A battery transfer cart for 5 t needs a top surface that closes its welded beam grid and lets maintenance people walk on it. From the deck's centre, beam webs run lengthwise at x = ±295 and ±905 mm, side and end skirts have their outer faces at x = ±985 and y = ±2,735, and the largest field without a beam is 855 x 610 mm; the payload stands on three welded bars, 1,500 x 100 mm, at y = 0 and ±2,530. Two removable covers, 430 x 900 mm with 30 mm corner radii, lie on the same beam tops at x = ±710, y = -515, where short bearers with webs at x = ±515, level with the beams, carry their inboard edges and the deck's edge beside them; the covers must finish flush, in dusty indoor halls; 40 decks are needed a year.

The beams carry the payload, so the deck has to close the frame, tie the beams together and feel firm underfoot. I use 8 mm S235 plate. A 1 kN footstep in the middle of the largest field bends it about 0.6 mm, even with simply supported edges.

One laser-cut plate, 2,000 x 5,500 mm, avoids a joint across the walking surface. It overhangs the skirts by 15 mm all round, which leaves a ledge for the weld beneath. The outer corners have a 5 mm radius.

Each cover opening is 438 x 908 mm with 34 mm corners, so the seam is an even 4 mm. Covers cut from the same thickness lie flush without packing. The finished plate weighs about 640 kg. It is painted with the frame after welding. Plain paint on smooth plate is slippery under dust, so aluminium oxide grit of about 0.5 mm is strewn into the wet top coat, over the whole walking surface. The cover openings are masked meanwhile, because grit on the beam tops would lift the covers. I ask the covers' designer for the same grit on their upper faces only, so that they grip like the deck and still lie flush.

CAD program (build123d, mm):

```python
"""Deck. Anti-slip grit is strewn into the top coat of its upper face."""

from build123d import *

DECK_W = 2000
DECK_L = 5500
DECK_T = 8
DECK_CORNER = 5
OVERHANG = 15
SKIRT_T = 5
SKIRT_X = DECK_W / 2 - OVERHANG
HATCH_W, HATCH_L, HATCH_R, HATCH_SEAM, HATCH_LAP = 430, 900, 30, 4, 20  # battery hatches
SIDES = (1, -1)
BEAM_W = 75
OUTER_X = SKIRT_X - SKIRT_T - BEAM_W
TRAY_Y = -515
HATCH_X = OUTER_X + HATCH_LAP - HATCH_W / 2

with BuildPart() as deck:
    with BuildSketch():
        RectangleRounded(DECK_W, DECK_L, DECK_CORNER)
        with Locations(*[(s * HATCH_X, TRAY_Y) for s in SIDES]):
            RectangleRounded(HATCH_W + 2 * HATCH_SEAM, HATCH_L + 2 * HATCH_SEAM, HATCH_R + HATCH_SEAM, mode=Mode.SUBTRACT)
    extrude(amount=DECK_T)

result = deck.part
```
